Please design the front frame of a laboratory instrument's controller. It surrounds the display, carries the keys and covers the opening in the panel behind it. Measure from the opening's centre and from the panel's front face.

The opening is 160 × 68. At 174 × 78, four M3 screws come from the circuit board through the panel and stand 4.4 mm proud of its face; they hold board and frame together. The display's window block, 98.4 × 20.4 with corners of radius 2, is centred at (-11, 19), and its face stands 8 mm in front of the panel.

A self-adhesive keypad, 166 × 22, goes at (0, -12), with a flat tail about 10 mm wide that leaves backward from its middle. Its eight keys stand in one row, 20.5 mm apart. Four press-fit light pipes, 3.04 mm thick, sit at x 51 and 72, y 14 and 27.

The heads of the panel's own screws leave 204 × 114 free. Users press the keys and wipe the front. Quantity: 100 a year.

At 100 a year a mould would not pay, so I mill the frame from 6061 plate, tumble it and paint it. The metal takes the M3 threads directly.

The display sets the thickness. With 8.5 mm its face lies 0.5 mm below the surface, where a cloth or a sleeve does not catch it. The window is 99 × 21 mm, 0.3 mm clear all round.

The frame is 192 × 96 mm, so it laps the opening by 16 mm at the sides and 14 mm above and below. The four threads are cut from the back, 5.2 mm deep for 4.4 mm of screw. Their drill stops 2.3 mm under the front, and no screw shows.

The keypad's tail passes through a 12 × 4 mm slot that the keypad itself covers. This leaves the 10 mm tail 1 mm at each side, and ends 4.25 mm short of the centres of the two middle keys, which lie 10.25 mm from the middle. A 26 mm slot would end at 13 mm and so run under both centres, where a finger would press the membrane into a gap instead of onto metal. The light pipes press into 3 mm holes. The outer front edges have a 0.8 mm chamfer, and a shallow groove runs across below the keys.

The model, in OpenSCAD:

```openscad
// Controller bezel.

$fn = 96;

eps = 0.01;
PITCH = 0.5;  // M3
BEZEL_SIZE = [192, 96];
BEZEL_T = 8.5;
BEZEL_R = 2;
BEZEL_CHAMFER = 0.8;
BEZEL_GROOVE_Y = -31;
DISPLAY_AT = [-11, 19];
DISPLAY_SIZE = [99, 21];
KEY_Y = -12;
STATUS_LAMPS = [for (x = [51, 72], y = [14, 27]) [x, y]];
BOARD_FIXING = [174, 78];

// The four points of a rectangular hole pattern.
function corners(size) = [for (j = [-1, 1], i = [-1, 1]) [i * size.x / 2, j * size.y / 2]];

// Holes from the back face upwards.
module holes(d, depth, spots) {
    for (spot = spots)
        translate([spot.x, spot.y, -eps])
            cylinder(d = d, h = depth + eps);
}

// Blind threads; the core drill runs two pitches further.
module tapped(d, depth, spots) {
    holes(d, depth, spots);
    holes(d - PITCH, depth + 2 * PITCH, spots);
}

// A plate with rounded corners and a chamfer round its top.
module plate(size, t, r, c) {
    hull()
        for (spot = corners(size - [2 * r, 2 * r]))
            translate(spot) {
                cylinder(r = r, h = t - c);
                translate([0, 0, t - c])
                    cylinder(r1 = r, r2 = r - c, h = c);
            }
}

module rounded_rectangle(size, r) {
    offset(r = r)
        square(size - [2 * r, 2 * r], center = true);
}

module slot(length, width) {
    hull()
        for (i = [-1, 1])
            translate([i * (length - width) / 2, 0])
                circle(d = width);
}

difference() {
    plate(BEZEL_SIZE, BEZEL_T, BEZEL_R, BEZEL_CHAMFER);

    translate([DISPLAY_AT.x, DISPLAY_AT.y, -eps])
        linear_extrude(BEZEL_T + 2 * eps)
            rounded_rectangle(DISPLAY_SIZE, 2);

    // groove across the front
    translate([-BEZEL_SIZE.x / 2 - 1, BEZEL_GROOVE_Y - 0.8, BEZEL_T - 1])
        cube([BEZEL_SIZE.x + 2, 1.6, 2]);

    // for the keypad's tail; ends short of the middle keys' centres
    translate([0, KEY_Y, -eps])
        linear_extrude(BEZEL_T + 2 * eps)
            slot(12, 4);

    holes(3, BEZEL_T + eps, STATUS_LAMPS);
    tapped(3, 5.2, corners(BOARD_FIXING));
}
```
